The loudspeaker of a small robot lies on a thin wooden roof. Two walls hold up one side of it, and this post holds up the other.

Its foot stands on a deck strip that may be recessed 1.2 mm. From the strip's upper face to the roof's underside is 58.3 mm at the post, and the roof falls 3.7° towards the rear. In normal use the post carries up to 0.7 N. If somebody picks the robot up by the loudspeaker, it is pulled with up to 10 N instead. A bundle of motor leads runs up beside it and will be tied to it at two heights. The robot lives indoors; we build two a year.

The loads are small, so the post can be slim and leave space for the leads. I use a beech lath, 7.5 mm wide and 2 mm thick, sawn to 59.5 mm: the 58.3 mm up to the roof and 1.2 mm in the deck's recess.

As a strut it would buckle only near π² × 12,000 × 5 / 59.5² = 167 N, far above the 0.7 N it carries. The lift decides more. Ten newtons on the 15 mm² top is about 0.7 MPa in the glue, so the top must touch everywhere. It is sawn to the roof's 3.7° for that reason. The foot is square.

The section is plain all the way up, so a cable tie can go round it at any height.

The part in FreeCAD (millimetres):

```python
"""Pillar. Z = 0 is its foot, on the floor of the recess 1.2 mm below the strip's upper face; +Y points to the rear."""

import FreeCAD as App
import Part
from FreeCAD import Vector
from math import asin, degrees, radians, sin, tan

PITCH = 13.7
TREAD_H = 5
PIN_D = 1.6
PIN_LOOSE = 2
LOOSE_AT = PITCH - 0.1  # between the two pin holes of a track link
RUN_PITCH = LOOSE_AT + (PIN_LOOSE - PIN_D) / 2  # from pin to pin when the track is pulled taut
SEAT_R = 17.85  # from a track wheel's middle to the track's pins
WRAP = 2 * asin(RUN_PITCH / 2 / SEAT_R)  # radians from pin to pin round a wheel
AXLE_Z = SEAT_R * sin(1.5 * WRAP) + TREAD_H
WHEELBASE = 83.3  # from the front wheels' axle to the rear wheels' middle
AXLE_D = 6
BOX_H = 22.5
STRIP_T = 4
SEAT_DEPTH = 0.8
DECK_UNDER = AXLE_D / 2 - SEAT_DEPTH
DECK_MID = DECK_UNDER + STRIP_T
SLOPE = degrees(asin((BOX_H - AXLE_D) / 2 / WHEELBASE))  # axle and gearboxes lie under the same strips
DECK = App.Placement(Vector(0, 0, AXLE_Z), App.Rotation(Vector(1, 0, 0), SLOPE))
LATH_W, LATH_T = 7.5, 2
HOUSING_DEPTH = 1.2
ROOF_T = 1.5
SPEAKER_BED = 0.8
PILLAR_Y = 59.5
POST_FOOT = DECK_MID - HOUSING_DEPTH
SPEAKER_AT, SPEAKER_TILT = Vector(0, 63.8, 94.3), 2
ROOF_FALL = SLOPE - SPEAKER_TILT  # the roof lies square under the speaker, so the posts' tops fall towards the rear

ROOF = App.Placement(SPEAKER_AT, App.Rotation(Vector(1, 0, 0), SPEAKER_TILT)) * App.Placement(Vector(0, 0, -SPEAKER_BED), App.Rotation())  # its top face


def under_roof(y):
    """Length of a post from the floor of its housing to the roof's underside, at a place along the deck."""
    middle = (DECK.inverse() * ROOF).multVec(Vector(0, 0, -ROOF_T))
    return middle.z - (y - middle.y) * tan(radians(ROOF_FALL)) - POST_FOOT


PILLAR_L = under_roof(PILLAR_Y)
length = PILLAR_L
mitre = 0
width = LATH_W
thick = LATH_T
top = -ROOF_FALL

foot_rise, top_rise = (thick / 2 * tan(radians(angle)) for angle in (mitre, top))
points = [
    Vector(-width / 2, -thick / 2, -foot_rise),
    Vector(-width / 2, thick / 2, foot_rise),
    Vector(-width / 2, thick / 2, length + top_rise),
    Vector(-width / 2, -thick / 2, length - top_rise),
]
profile = Part.Face(Part.makePolygon(points + points[:1]))

result = profile.extrude(Vector(width, 0, 0))
Part.show(result)
```
